The motor shaft of a robot's lift ends inside its belt pulley, but a safety brake must act on it from above. This part extends it.

Datum: the pulley's upper face, z upward.
- Pulley: 14 mm bore, free for 4 mm below the face, where the motor shaft ends. Three M3 threads, 8 mm deep, on a 22 mm circle.
- A fixed plate lies at z 5 to 9.8, with a 12 mm hole.
- Brake disc: its hub has a 6 mm bore with a 2 mm keyway and sits at z 9.8 to 17.8. It must run true with the motor.
- Torque: 0.5 N m, either way. Speed: up to 4,500 rpm.
- 400 a year, dry indoor use.

Truth comes from the pulley's bore, so the stub has a 14 mm spigot, 3 mm long. It stops 1 mm short of the motor shaft and lets the flange seat fully.

Only 5 mm is free under the fixed plate. The flange is 31 mm across and 3 mm thick, and its three M3 screws are countersunk, so 2 mm remains.

The shaft above is 6 mm, for the brake's hub, and clears the plate's hole by 3 mm all round. It ends at z 21, past the hub. A keyseat of 2 × 8 mm, 1.2 mm deep, is centred on the hub at z 13.8. The key's side sees 0.5 / 0.003 = 167 N. In the disc's hub it bears on about 6 × 0.8 mm, or 35 MPa.

Spigot, flange and shaft are turned from C45.

The part in CadQuery (millimetres):

```python
"""Brake stub."""

import cadquery as cq

FIT = 0.02  # clearance of a pilot, taken off the shaft
LEAD_IN = 0.5
CLEARANCE = {3: 3.4, 4: 4.5, 5: 5.5, 6: 6.6, 8: 9}
COUNTERSINK = {3: 6.72, 4: 8.96}  # ISO 10642 heads
PLATE = 4
LIFT_PULLEY_FACE, LIFT_PULLEY_FLANGE, LIFT_PULLEY_HUB_L, LIFT_PULLEY_BORE = 17, 1.5, 8, 14
SCREW_NUT_SEAT = 140
BRAKE_BORE = 6
BRAKE_HUB_L = 8
PULLEY_GAP = 6
STANDOFF_L = 35
BRAKE_PLATE_T = 4.8
STUB_D, STUB_T, STUB_PCD, STUB_PILOT_L, STUB_L, STUB_KEY = 31, 3, 22, 3, 21, (2, 8, 1.2)

LIFT_PULLEY_LENGTH = LIFT_PULLEY_HUB_L + LIFT_PULLEY_FACE + 2 * LIFT_PULLEY_FLANGE


def keyseat(shaft, key, middle):
    """A DIN 6885 keyseat on the +y side of an upright shaft."""
    width, length, depth = key
    plane = cq.Plane(origin=(0, shaft / 2 - depth, middle), xDir=(-1, 0, 0), normal=(0, 1, 0))
    return cq.Workplane(plane).slot2D(length, width, 90).extrude(width)


LIFT_PULLEY_Z = SCREW_NUT_SEAT + PULLEY_GAP
STUB_Z, BRAKE_Z = LIFT_PULLEY_Z + LIFT_PULLEY_LENGTH, SCREW_NUT_SEAT + PLATE + STANDOFF_L + BRAKE_PLATE_T
STUB_KEY_Z = BRAKE_Z + BRAKE_HUB_L / 2 - STUB_Z

pilot = (
    cq.Workplane("XY", origin=(0, 0, -STUB_PILOT_L))
    .circle((LIFT_PULLEY_BORE - FIT) / 2)
    .extrude(STUB_PILOT_L)
    .faces("<Z")
    .chamfer(LEAD_IN)
)
shaft = (
    cq.Workplane("XY", origin=(0, 0, STUB_T))
    .circle((BRAKE_BORE - FIT) / 2)
    .extrude(STUB_L - STUB_T)
    .faces(">Z")
    .chamfer(LEAD_IN)
    .cut(keyseat(BRAKE_BORE, STUB_KEY, STUB_KEY_Z))
)
stub = (
    cq.Workplane("XY")
    .circle(STUB_D / 2)
    .extrude(STUB_T)
    .faces(">Z")
    .workplane(origin=(0, 0, STUB_T))
    .polarArray(STUB_PCD / 2, 30, 360, 3)
    .cskHole(CLEARANCE[3], COUNTERSINK[3], 90)
    .union(pilot)
    .union(shaft)
)

result = stub
```
